Overload protection in this 40 A breaker relies on a strip that bends when warmed, one per pole, 300,000 a year. It must hold at 40 A and trip within an hour at 54 A.

Heights are from the strip's lower end. Its back is fixed to a copper leg that is flat up to 7 mm. A heater 11 mm wide lies against its front from 1.5 to 25 mm and is joined to it only at the foot. The pole's current crosses from leg to heater there.

At 40.5 mm, an M3 calibration screw faces the strip's back across a gap set between 0.2 and 0.7 mm. The strip must bend toward it and, after closing the gap, push it 0.4 mm. Aim for about 0.6 mm of free movement at 40 A and 1.1 mm at 54 A.

A magnet's legs stand 15 mm apart on either side. The heater reaches 110 °C at 40 A in air of 40 °C.

At 54 A the strip must move about 0.5 mm more than at 40 A, so travel per degree decides its length and thickness. I use a low-deflection thermostatic bimetal, 9.8 × 10⁻⁶ per K, blanked from clad strip, with the high-expansion side toward the heater so that it bends toward the screw.

The strip is 43 × 11 × 1.2 mm. From the top of the copper leg to the screw, 33.5 mm is free to bend. With a specific deflection of 9.8 × 10⁻⁶ per K, the screw point moves 9.8 × 10⁻⁶ × 33.5²/1.2 = 0.00916 mm per K. The movement at each current is still to be tested.

The heater's 110 °C at 40 A is 70 K above the air, and the strip gets no warmer than the heater. At 70 K it moves 0.64 mm. Warming grows with the square of the current, so 54 A gives 128 K and 1.17 mm. A gap of 0.5 mm, which trips at 0.9 mm, lies between the two. A grade of 20.8 × 10⁻⁶ per K would move 1.36 mm at 70 K and trip the breaker at 40 A, because even a 0.7 mm gap trips at 1.1 mm.

A cooler strip takes a narrower gap, down to a mean warming of 36 K at 40 A. Below that, 54 A doesn't give the 0.6 mm that trips the breaker at the narrowest gap, and the strip needs a grade that moves further. So measure the strip's mean warming at 40 A before any is ordered.

A thinner strip would move further per degree, but its stiffness falls with the cube of thickness, and it has to push the screw.

The width matches the heater's and leaves 2 mm to each magnet leg. The end stands 2.5 mm above the screw's axis, so the tip always meets metal. Current crosses only the brazed foot, so the free length is warmed by the heater, not by its own current.

CAD program (OpenSCAD, mm):

```openscad
// Bimetal, drawn lying down: x runs up from its lower end, and the face at z = 0 is the one toward the heater.
// That face is the high-expansion side. Specific deflection: 9.8e-6 per K.

$fn = 96;

BIMETAL_T = 1.2;
BIMETAL_W = 11;
BIMETAL_L = 43;
CORNER_R = 1;

linear_extrude(BIMETAL_T)
    offset(r = CORNER_R)
        offset(delta = -CORNER_R)
            translate([0, -BIMETAL_W / 2])
                square([BIMETAL_L, BIMETAL_W]);
```
